The body of a busway plug-in switch (2,000 a year, dry rooms) runs from x -206.5 to 217.5, flush with two end walls whose 15 mm flanges are welded inside it, under a cover 206.6 wide inside that shuts at z 118.8, all from mid-height on the back's inner face: x right, y up, z forward. At (x,y) the back takes a stab block 24 x 108 at (150,7.5), a 2.5 mm tail sweeping x 66 to 91 at y -72, and M5 fixings for that block (150,-56.5) (150,71.5), switch (10,±66) (100,±66), fuse base (-83,±70), shield (119,±74), clamps (±185,±86), guide pin (185,-62), earth stab (110,45) and earth lug (-150,70), the last two 14 and 16 wide on one screw each. At (x,z) the bottom takes a 16 mm shaft (55,61.5), a 6 mm screwdriver (24,98.5) and M5 screws carrying 16 N m (-33,29.5) (-33,93.5) (149,22.5) (149,44.5); 1/2 and 3/4 inch conduit enters above or below.

Most of the demands are holes at set places, so the box is one blank of 1.5 mm DC01, punched on a turret and folded into a channel 424 long and 204 wide. That needs no dedicated tool. Its side walls rise to z 118.8 and leave the cover 1.3 mm on each side; the ends stay open for the separate end walls.

The 16 N m acts in the plane of the bottom wall. Across screws 182 mm apart it is 16,000 / 182 = 88 N, which 1.5 mm sheet carries easily.

Earth lug and earth stab have one screw each and could turn on it. Four half-sheared pegs, 0.7 high, flank each of them with 0.1 mm of play a side. The conduit openings, 22.2 and 28.2 across, are each cut through but for one tab, so an unused one stays shut. The stab block has 0.3 mm all round, and the tail's slot is 27 x 4. Powder coat covers the box except at the earth points, which must stay bare.

CAD program (CadQuery, mm):

```python
"""Box."""

import cadquery as cq

COVER_T = 1.2
BOX_FROM, BOX_TO, BOX_W, FACE = -206.5, 217.5, 204, 120  # FACE: the outside of the cover
SHEET, SHEET_R = 1.5, 1.5  # thickness and inside bend radius
PLATE = 2.5
RIM, WALL_Y = FACE - COVER_T, BOX_W / 2 - SHEET
KNOCKOUT_Z, KNOCKOUT_H = 55, 0.7
SIDE_KNOCKOUTS = {-170: 28.2, -115: 22.2}  # NEMA 3/4 and 1/2 inch conduit
M5_HOLE = 5.5
CLINCH_HOLE = 6.4
STANDOFF_D = 7.1
PLAY = 0.25
HUB_X = 55
HUB_D = 16
DECK = 11
FRAME_SCREWS = [(-88, -32), (-88, 32), (94, 17), (94, 39)]
CAM_Z = DECK + PLAY
RELEASE, RELEASE_D = (-31, -37), 7  # a screwdriver through this hole frees the cover while the switch is on
TAIL_AT = (32, 39)
TAIL_X = -21
TAIL_RISE = 16
TAIL_SLOT = 27
POLES = 3
MOULD_WALL = 3
STANDOFF_L = 22
SEAT_WASHER_T = 1
SHELL_H = 40
BOSS_X = 45
BOSS_Y = 66
KEY_PLAY = 0.2
HUB_Z = STANDOFF_L - SHEET + SEAT_WASHER_T + SHELL_H
JAW_BOLT = -53
STRAP_PITCH = 26
CLIP_SPAN = 38
FUSE_X = HUB_X + JAW_BOLT - STRAP_PITCH - CLIP_SPAN / 2
EAR_X = -40
EAR_Y = 70
LUG_W = 16
LUG_BODY = 14
EARTH_LUG, LUG_PEG, STAB_PEG, PEG_PITCH = (-150, 70), 4, 5, 14  # half-sheared pegs keep earth lug and earth stab from turning
FOOT_X = 119
FOOT_Y = 74
STAB_X = 150
STAB_PITCH = 35
STAB_W = 14
STAB_BOLT = 15
NOSE_W = 24
BLOCK_BOLT = 64
NOSE_L = POLES * STAB_PITCH + MOULD_WALL
BLOCK_Y = STAB_BOLT / 2
GUIDE_X = 185
EARTH_STAB = (110, 60 - STAB_BOLT)  # its screw
GUIDE_PIN = (GUIDE_X, -62)
CLAMP_Y = 86

CLAMPS = [(x, side) for side in (1, -1) for x in (-GUIDE_X, GUIDE_X)]
STANDOFFS = [(HUB_X + x, y) for x in (-BOSS_X, BOSS_X) for y in (-BOSS_Y, BOSS_Y)]
SHIELD_FEET = [(FOOT_X, -FOOT_Y), (FOOT_X, FOOT_Y)]
CLINCH_NUTS = [(STAB_X, BLOCK_Y - BLOCK_BOLT), (STAB_X, BLOCK_Y + BLOCK_BOLT), (FUSE_X + EAR_X, -EAR_Y), (FUSE_X + EAR_X, EAR_Y), EARTH_LUG, *SHIELD_FEET]
CLAMP_NUTS = [(x, side * CLAMP_Y) for x, side in CLAMPS]


def knockout(plane, d, points):
    """Slugs that are sheared half way into a sheet on the plane: their pits and their pegs."""
    # The tool cuts a conduit knockout through but for one tab, which isn't drawn
    pits = cq.Workplane(plane).pushPoints(points).circle(d / 2).extrude(KNOCKOUT_H)
    pegs = cq.Workplane(plane).workplane(offset=SHEET).pushPoints(points).circle(d / 2).extrude(KNOCKOUT_H)
    return pits, pegs


# the folded sheet
inside = (
    cq.Workplane("XY", origin=(BOX_FROM, 0, 0))
    .box(BOX_TO - BOX_FROM, 2 * WALL_Y, RIM, centered=(False, True, False))
    .edges("|X and <Z")
    .fillet(SHEET_R)
)
box = (
    cq.Workplane("XY", origin=(BOX_FROM, 0, -SHEET))
    .box(BOX_TO - BOX_FROM, BOX_W, RIM + SHEET, centered=(False, True, False))
    .edges("|X and <Z")
    .fillet(SHEET_R + SHEET)
    .cut(inside)
)

# openings in the back
nose = (
    cq.Workplane("XY", origin=(STAB_X, BLOCK_Y, 0))
    .rect(NOSE_W + 0.6, NOSE_L + 0.6)
    .extrude(-SHEET)
    .edges("|Z")
    .fillet(1)
)
tail = (
    cq.Workplane("XY")
    .center(HUB_X + TAIL_AT[0] + TAIL_X - 1 + TAIL_SLOT / 2, CAM_Z + TAIL_RISE + PLATE / 2 - WALL_Y)
    .rect(TAIL_SLOT, PLATE + 1.5)
    .extrude(-SHEET)
)
box = box.cut(nose).cut(tail)
for places, d in ((STANDOFFS, STANDOFF_D), (CLINCH_NUTS + CLAMP_NUTS, CLINCH_HOLE), ([EARTH_STAB, GUIDE_PIN], M5_HOLE)):
    box = box.cut(cq.Workplane("XY").pushPoints(places).circle(d / 2).extrude(-SHEET))

# holes in the bottom wall
bottom_wall = cq.Plane(origin=(HUB_X, -WALL_Y, HUB_Z), xDir=(1, 0, 0), normal=(0, 1, 0))
for places, d in (([(0, 0)], HUB_D + PLAY), (FRAME_SCREWS, M5_HOLE), ([RELEASE], RELEASE_D)):
    box = box.cut(cq.Workplane(bottom_wall).pushPoints(places).circle(d / 2).extrude(-SHEET))

# pegs for the earth lug and the earth stab
lug = cq.Plane(origin=(EARTH_LUG[0] - LUG_BODY / 2, EARTH_LUG[1], -SHEET), xDir=(0, 1, 0), normal=(0, 0, 1))
stab = cq.Plane(origin=(EARTH_STAB[0], EARTH_STAB[1] + 3, 0), xDir=(1, 0, 0), normal=(0, 0, -1))
for place, d, width in ((lug, LUG_PEG, LUG_W), (stab, STAB_PEG, STAB_W)):
    across = width + KEY_PLAY + d
    corners = [(x * across / 2, y * PEG_PITCH / 2) for x in (-1, 1) for y in (-1, 1)]
    pits, pegs = knockout(place, d, corners)
    box = box.union(pegs).cut(pits)

# conduit knockouts in the side walls
for x, d in SIDE_KNOCKOUTS.items():
    for s in (1, -1):
        wall = cq.Plane(origin=(x, s * BOX_W / 2, KNOCKOUT_Z), xDir=(1, 0, 0), normal=(0, -s, 0))
        pit, peg = knockout(wall, d, [(0, 0)])
        box = box.union(peg).cut(pit)

result = box
```
